A propeller under water is driven by magnets through a closed tube, and this part carries the outer magnets and the propeller. z is along the axis from the tube's tip, positive toward the propeller.

- Fixed steel pin, 3 across, up to z = 17; a steel washer on the tip, 7 across and 0.5 thick, takes 1.6 N of thrust.
- Tube: a nose 3.6 in radius at the tip and 3.75 at z = -7; there it steps out to 9.05, and is 9.25 at z = -23.1, where a shoulder begins.
- Four bar magnets, 3 × 5 × 12, inner faces at radius 10.7, from z = -21 to -9, to slip at 70 mN m.
- Propeller: hexagonal bore 7 across flats, z 3 to 12.5.
- Room: radius 19, and 17.8 beyond z = 0; on one side a sloping floor comes to 15.7 from the axis at z = -22. A fixed hub and vanes begin at z = 13.5. Water must flow past.
- 5,500 rpm, 21 mN m, in sandy spa water that must never touch the magnets. A separate ring may close the end where they go in.

Quantity: 20,000 a year.

Acetal runs well on a steel pin in water, so bell and bearing can be one piece. If it were moulded round the magnets, nothing would hold them at their radius: 0.9 of acetal would lie between them and the core, and the mould would touch only their open ends. So the magnets are glued, with alternating poles, into four open pockets, 3.18 × 5.18 at the mouth and 3.05 × 5.05 at the bottom. Glue grips acetal poorly, so it only takes up the play; the pockets' walls and the closing ring hold the magnets. The pockets are 12.1 deep, so that no magnet keeps the ring off its seat. The two lips at the rim are 0.8 thick, since 0.9 would catch the pockets' cores by 0.09. The closing ring's designer is asked to make it 0.1 wider on each side, to fill the room between the lips from radius 10.6 to 14.1.

The bell runs 0.55 outside the tube and ends 1.1 before the shoulder. Outside the pockets are 1.05 of acetal, 0.8 at their corners. At 5,500 rpm a magnet of 1.35 g pulls outward with m r ω² = 5.5 N, which that wall holds easily. Hollows between the magnets keep the walls even.

At the open end the rim goes on as two lips, 1 deep and 0.8 thick. The closing ring is welded between them, all round on both diameters, so no flat joint lies over a magnet.

The bearing is 12.5 long with 0.12 of play, and three flutes let water wash the sand out. They reach only 2.2 from the axis and end on the washer, which reaches 3.5 and would shut them. So three grooves, 1.6 wide and 0.6 deep, lead from them across the end face to 4.5 from the axis, 1 past the washer. A drafted hexagon of 7 takes the propeller and its torque.

The part in FreeCAD (millimetres):

```python
"""Wet bell. The tube's tip, the brief's z = 0, lies at z = -24 here."""

import math
import FreeCAD as App
import Part
from FreeCAD import Vector


def box(x0, x1, y0, y1, radius=0):
    return [(x0, y0, radius), (x1, y0, radius), (x1, y1, radius), (x0, y1, radius)]


DRAFT = 0.8
MAGNETS = 4
POCKET_PLAY, POCKET_DRAFT = 0.09, 0.3  # play for the glue, all round each magnet at its pocket's mouth; 0.03 is left at the bottom
PROP_Z = (-21, -11.5)
PROP_HEX = 7
TUBE_R = 8
TUBE_TOP = -31
TIP_Z = -24
BAR = (3, 5, 12)  # bar magnet: thick, wide, long; the coupling slips at 70 mN m
BAR_Z = -46
WET_BAR_R = 10.7
WET_BAR_Z, BELL_R = BAR_Z + 1, (TUBE_R + 1.8, WET_BAR_R + BAR[0] + 1.2)
BELL_LIP = 0.8  # the bell's cap is welded between two lips, by a shear joint all round each; the pockets' cores pass between them
CAP_R = (BELL_R[0] + BELL_LIP, BELL_R[1] - BELL_LIP)
PROP_PIN_D = 3


def outline(corners, inset=0.0, z=0.0):
    """A wire of lines and arcs through the counterclockwise corners, moved inward by inset."""
    corners = [(*c, 0)[:3] for c in corners]
    points = [Vector(c[0], c[1], z) for c in corners]
    bends = []
    for k, p in enumerate(points):
        before = (p - points[k - 1]).normalize()
        after = (points[(k + 1) % len(points)] - p).normalize()
        n1, n2 = Vector(-before.y, before.x, 0), Vector(-after.y, after.x, 0)
        radius = corners[k][2] - inset if corners[k][2] else 0
        centre = p + (n1 + n2) * ((inset + radius) / (1 + n1.dot(n2)))
        bends.append([centre - n * radius for n in (n1, (n1 + n2).normalize(), n2)])
    edges = []
    for k, bend in enumerate(bends):
        if corners[k][2]:
            edges.append(Part.Arc(*bend).toShape())
        edges.append(Part.LineSegment(bend[2], bends[(k + 1) % len(bends)][0]).toShape())
    return Part.Wire(edges)


def prism(corners, z0, z1, draft=DRAFT, inset=0.0):
    """The outline at z0, drawn to z1 with draft; a negative draft widens it."""
    top_inset = inset + abs(z1 - z0) * math.tan(math.radians(draft))
    return Part.makeLoft([outline(corners, inset, z0), outline(corners, top_inset, z1)], True, True)


def turned(corners):
    """An (r, z) outline, revolved about z."""
    face = Part.Face(outline(corners))
    face.rotate(Vector(0, 0, 0), Vector(1, 0, 0), 90)
    return face.revolve(Vector(0, 0, 0), Vector(0, 0, 1), 360)


def placed(shape, places):
    """A copy of the shape at each place."""
    return [shape.transformed(place.toMatrix()) for place in places]


def round_about(count, start=0.0):
    return [App.Placement(Vector(0, 0, 0), App.Rotation(Vector(0, 0, 1), start + k * 360 / count)) for k in range(count)]


def bar_places(radius, z):
    return [turn * App.Placement(Vector(radius + BAR[0] / 2, 0, z), App.Rotation()) for turn in round_about(MAGNETS)]


def hexagon(flats):
    radius = flats / math.sqrt(3)
    return [(radius * math.cos(math.radians(60 * k)), radius * math.sin(math.radians(60 * k))) for k in range(6)]


def bell_hollows(depth):
    """The hollows between the magnets' pockets."""
    (inner, outer), z = BELL_R, WET_BAR_Z
    hollow = turned([(inner + 1.3, z), (outer - 1.3, z), (outer - 1.3 - depth / 40, z + depth), (inner + 1.3 + depth / 60, z + depth)])
    wall = prism(box(-4, 4, -BAR[1] / 2, BAR[1] / 2), -1, BAR[2] + 1, -DRAFT, -1.3)
    return hollow.cut(placed(wall, bar_places(WET_BAR_R, z)))


def make_wet_bell():
    inner, outer = BELL_R
    bell = turned([(0, TIP_Z + 0.5), (4.3, TIP_Z + 0.5), (inner - 0.2, TUBE_TOP + 1), (inner, BAR_Z), (outer, BAR_Z), (outer - 0.13, TUBE_TOP - 0.6, 2), (5.5, PROP_Z[0]), (0, PROP_Z[0])])
    bell = bell.cut(turned(box(*CAP_R, BAR_Z, WET_BAR_Z)))
    bell = bell.cut(bell_hollows(BAR[2] - 0.5))
    bell = bell.fuse(prism(hexagon(PROP_HEX), PROP_Z[0], PROP_Z[1] + 0.5, 0.5)).removeSplitter()
    flutes = placed(prism(box(0, 2.2, -0.75, 0.75, 0.4), TIP_Z, PROP_Z[1] + 0.5, 0.6), round_about(3, 60))  # let water flush the bearing
    grooves = placed(prism(box(1, 4.5, -0.8, 0.8), TIP_Z, TIP_Z + 1.1), round_about(3, 60))  # join the flutes to the water outside the washer
    pocket = prism(box(-BAR[0] / 2, BAR[0] / 2, -BAR[1] / 2, BAR[1] / 2), 0, BAR[2] + 0.1, POCKET_DRAFT, -POCKET_PLAY)
    pockets = placed(pocket, bar_places(WET_BAR_R, WET_BAR_Z))  # the magnets are glued in
    pin = Part.makeCylinder((PROP_PIN_D + 0.12) / 2, PROP_Z[1] + 0.5 - TIP_Z, Vector(0, 0, TIP_Z))
    pin.rotate(Vector(0, 0, 0), Vector(0, 0, 1), 180)  # the cylinder's seam falls in a flute
    return bell.cut([pin, *flutes, *grooves, *pockets])


result = make_wet_bell()
Part.show(result)
```
